Held in one hand over a car panel, this part encloses an induction heater's core and must let the user sight the panel between the poles. From the centre of the working face, x runs across, y to the back and z up. The U core is 29 x 22 mm and 20.5 mm high; its poles must stand within 2 mm of the face. Its coils reach 37 x 30 mm overall, start 1.9 mm above the poles and leave 9 mm free between them. Epoxy is poured round them to z = 19. A closing piece, 38.4 x 31.9 mm at its top with 2 mm corners, fills the top 16 mm and takes 2.9 mm countersunk screws from the back at x = ±12, 13 mm below the top. At the front, a push button with an M8 neck clamps a 25 mm disc, 1.6 mm thick, and is pressed with 4 N. The core is cut off at 80 °C. Room: 50 x 50 x 70 mm; 3000 a year.

The epoxy asks for a cup without seams, so this is one moulding, open at the top. Glass-filled flame-retardant nylon stands the 80 °C and doesn't disturb the field.

The floor is 1.6 mm thick and the poles stand on it. The sight groove is 9 mm wide at the face and 7 mm high, and narrows upward, so it releases along the mould's pull. Its 1.3 mm wall passes between the coils with about 0.1 mm to spare.

Outside it is 41.5 x 36 x 57 mm, with walls of 1.6 mm at the sides and 2.2 mm front and back. The front needs the extra: a recess 1 mm deep centres the disc and still leaves 1.2 mm to clamp on. Corner ledges at z = 41 carry the closing piece.

All sides lean by 0.5 degree for release. Slides form the button's seat and the two countersunk holes at the back.

CAD program (CadQuery, mm):

```python
"""Head housing."""

from math import cos, radians, sin, tan
import cadquery as cq

D_HOLES = [(9.5, -12), (-9.5, 12)]
HEAD_W, HEAD_H, HEAD_R, NOTCH_W, NOTCH_H = 41.5, 57, 4, 9, 7
HEAD_D, POLE_Z, RIDGE_WALL = 36, 1.6, 1.3
DRAFT = 0.5  # the head's sizes hold at the height of the button
HEAD_EDGE = 0.8
BUTTON_Z = 28.5
DISC_D = 25
DISC_T = 1.6
DISC_PROUD = 0.6
BUTTON_SEAT = cq.Plane(
    origin=(0, -HEAD_D / 2, BUTTON_Z),
    xDir=(1, 0, 0),
    normal=(0, -cos(radians(DRAFT)), -sin(radians(DRAFT))),
)
NECK_HOLE = 8.3
WELL_W = 38.3
WELL_D = 31.6
WELL_R = 4.5
CARRIER_H = 16
CARRIER_R = 2
BOSS_D = 6
CARRIER_Z = HEAD_H - CARRIER_H
SOCKET_SCREWS = [(-y, x) for x, y in D_HOLES]
LUGS = [(side * SOCKET_SCREWS[0][0], SOCKET_SCREWS[0][1]) for side in (-1, 1)]
CARRIER_SCREWS = [(x, CARRIER_Z + BOSS_D / 2) for x, _ in LUGS]


def notch(wall=0):
    """The sighting groove, grown on all sides by a wall."""
    slope = radians(66)
    bottom, top = -wall, NOTCH_H + wall
    low, high = (NOTCH_W / 2 + wall / sin(slope) - z / tan(slope) for z in (bottom, top))
    return (
        cq.Workplane("XZ")
        .polyline([(-low, bottom), (low, bottom), (high, top), (-high, top)])
        .close()
        .extrude(HEAD_D, both=True)
        .edges(">Z and |Y")
        .fillet(2 + wall)
    )


def flare(z):
    return (z - BUTTON_Z) * tan(radians(DRAFT))


def drafted(width, depth, radius, bottom, top):
    """A rounded block that widens upward by the draft."""
    section = (
        cq.Sketch()
        .rect(width + 2 * flare(bottom), depth + 2 * flare(bottom))
        .vertices()
        .fillet(radius + flare(bottom))
        .reset()
    )
    return (
        cq.Workplane("XY", origin=(0, 0, bottom))
        .placeSketch(section)
        .extrude(top - bottom, taper=-DRAFT)
    )


def head_well():
    """The room for core, coils and closing piece: the poles stand on its closed floor, the closing piece on four corner ledges."""
    room, seat = (drafted(WELL_W, WELL_D, r, z, HEAD_H) for r, z in ((WELL_R, POLE_Z), (CARRIER_R, CARRIER_Z)))
    return (
        room.cut(notch(RIDGE_WALL))
        .edges(cq.selectors.BoxSelector((-HEAD_W, -HEAD_D, 0), (HEAD_W, HEAD_D, 2 * NOTCH_H)))
        .fillet(POLE_Z / 2)
        .union(seat)
    )


def carrier_screw():
    """Countersunk screw hole along Y, open towards +Y."""
    radius, head_radius, depth = 1.6, 2.75, HEAD_D / 4
    return (
        cq.Workplane("XY")
        .polyline(
            [
                (0, -depth),
                (radius, -depth),
                (radius, radius - head_radius),
                (head_radius, 0),
                (head_radius, depth),
                (0, depth),
            ]
        )
        .close()
        .revolve(360, (0, 0, 0), (0, 1, 0))
    )


# the sides lean by the draft
housing = (
    drafted(HEAD_W, HEAD_D, HEAD_R, 0, HEAD_H)
    .faces("<Z or >Z")
    .edges()
    .chamfer(HEAD_EDGE)
    .cut(notch())
    .cut(head_well())
)
housing = (
    housing.copyWorkplane(cq.Workplane(BUTTON_SEAT))
    .pushPoints([(0, 0)])
    .cboreHole(NECK_HOLE, DISC_D + 0.3, DISC_T - DISC_PROUD, HEAD_D / 4)
)
# Places (x, z) on the back of the head
for x, z in CARRIER_SCREWS:
    housing = housing.cut(carrier_screw().translate((x, HEAD_D / 2 + flare(z), z)))

result = housing
```
